Two sloping beams carry the solar modules of a trailer, one on each side. Design one beam; 48 are needed a year.

Distances are level, from the outer face of the rear post:
- The rear post reaches from 0 to 80 mm and the front post from 1,900 to 1,980 mm. Both are open box tubes, 60 mm wide with 3 mm walls, and their tops are cut to a slope of 18° that rises to the front.
- Two 40 mm square cross members are welded on top of the beam, centred at 404 and 1,634 mm.
- Wind of 100 km/h puts 0.63 kN, up or down, on the beam at each cross member.
- The beam must not stand out past the posts.
- Water that gets inside must leave through the rear post.
- A 3 mm plate, 56 mm wide and 59 mm high, is welded on the outside of each end and closes it. The plates are separate parts.

At these loads strength hardly matters: the worst bending is about 220 N m, and 60 × 60 × 3 box tube has 11,700 mm³, so it sees 19 MPa. I choose that size because its sides lie flush with the 60 mm posts and give the cross members a flat seat to weld to. It is S235, like the rest of a welded frame, sawn from stock and powder coated after welding.

Both ends are cut at 18°, so they stand upright and flush with the posts' outer faces. That makes the beam 1,980 / cos 18° = 2,082 mm long on its axis.

The only hole is an 8 mm drain in the underside, 12.7 mm from the low end. There it opens into the hollow of the rear post, clear of its 3 mm wall, and almost no water can stand behind it.

The part in CadQuery (millimetres):

```python
"""Rafter.

x runs up the slope along the beam's axis, from the middle of its low end; z points out of its top, square to the slope.
REAR and FRONT are the posts' outer faces, measured level from the trailer's axle.
"""

import math
import cadquery as cq

REAR = -860
FRONT = 1120
SQUARE_60 = 60
WALL = 3
DRAIN = 8
RAFTER_DRAIN_IN = 3
SLOPE = 18

length = (FRONT - REAR) / math.cos(math.radians(SLOPE))
over = SQUARE_60
lean = over * math.tan(math.radians(SLOPE))

# Box tube along x, overlong at both ends
tube = (
    cq.Workplane("YZ", origin=(-over, 0, 0))
    .rect(SQUARE_60, SQUARE_60)
    .extrude(length + 2 * over)
    .edges("|X")
    .fillet(2 * WALL)
    .faces("<X or >X")
    .shell(-WALL)
)

# Side view between the two bevels
bevels = (
    cq.Workplane("XZ")
    .polyline([(-lean, -over), (length - lean, -over), (length + lean, over), (lean, over)])
    .close()
    .extrude(SQUARE_60, both=True)
)

# Drain hole through the bottom wall
drain = (
    cq.Workplane("XY", origin=(RAFTER_DRAIN_IN, 0, -SQUARE_60 / 2))
    .circle(DRAIN / 2)
    .extrude(WALL + 1)
)

result = tube.intersect(bevels).cut(drain)
```
